This is the removable rear cover of a robot's control box, 300 a year, for a moulding shop. It closes an upright opening 456 mm wide and 251 mm high; from the opening's centre, M4 screws come through the box's top and bottom walls at x = -200, 0 and 200, 12 mm in front of the rear edge. It carries a 22 mm emergency stop button at x = 170, z = -10 with a 40 mm head, a 22 mm reset button at x = 170, z = 45, and an M5 earth connection, and must let out up to 90 W from a servo drive and a power supply between x = -186 and 45 while keeping fingers away from mains parts.

The screws arrive from above and below, so the cover needs flanges to meet them. A 2 mm sheet of DC01 with a 22 mm flange along the top and bottom does that with two bends, and the flanges stiffen the face behind the stop button. The sheet is too thin for M4 threads; six clinch nuts take the screws.

It measures 455 x 250.4 mm, which leaves 0.5 mm at each end and 0.3 mm above and below.

Air enters through a low row of slots and leaves through a high one. Each row has 18 slots of 36 x 4 mm, about 25 cm² a row, set over the drive and the supply. At 4 mm wide they stop a finger. The earth stud is pressed into its own hole, and the powder coat is masked where contact is needed.

The part in CadQuery (millimetres):

```python
"""Box cover."""

import cadquery as cq

COVER_PLAY = 0.3                                       # above and below the cover; its ends have 0.5
CLINCH = {3: (4.2, 6.3, 1.5), 4: (5.4, 7.9, 2)}
STUD = (5, 12)
BOX_L, BOX_H, BOX_T = 460, 255, 2
LAMP_D = 22

BUTTONS_AT = {"Stop button": (170, -10), "Reset button": (170, 45)}

x, z = BOX_L / 2 - BOX_T - 0.5, BOX_H / 2 - BOX_T - COVER_PLAY
bend = 2 * BOX_T                                       # outer radius; the inner radius is BOX_T

# sheet with two flanges
cover = (
    cq.Workplane("YZ", origin=(-x, 0, 0))
    .moveTo(-22, -z)
    .lineTo(-bend, -z)
    .tangentArcPoint((0, -z + bend), relative=False)
    .lineTo(0, z - bend)
    .tangentArcPoint((-bend, z), relative=False)
    .lineTo(-22, z)
    .lineTo(-22, z - BOX_T)
    .lineTo(-bend, z - BOX_T)
    .tangentArcPoint((-BOX_T, z - bend), relative=False)
    .lineTo(-BOX_T, -z + bend)
    .tangentArcPoint((-bend, -z + BOX_T), relative=False)
    .lineTo(-22, -z + BOX_T)
    .close()
    .extrude(2 * x)
)

# vents
cover = (
    cover.copyWorkplane(cq.Workplane("XZ"))
    .center(-70, 0)
    .rarray(14, 170, 18, 2)
    .slot2D(36, 4, 90)
    .cutBlind(BOX_T)
)

# stud and buttons
cover = (
    cover.copyWorkplane(cq.Workplane("XZ"))
    .pushPoints([(-110, -40)])
    .circle(STUD[0] / 2)
    .cutBlind(BOX_T)
    .copyWorkplane(cq.Workplane("XZ"))
    .pushPoints(list(BUTTONS_AT.values()))
    .circle((LAMP_D + 0.3) / 2)
    .cutBlind(BOX_T)
)

# clinch nuts, through both flanges
cover = (
    cover.copyWorkplane(cq.Workplane("XY", origin=(0, 0, z)))
    .pushPoints([(-200, -12), (0, -12), (200, -12)])
    .hole(CLINCH[4][0])
)

result = cover
```
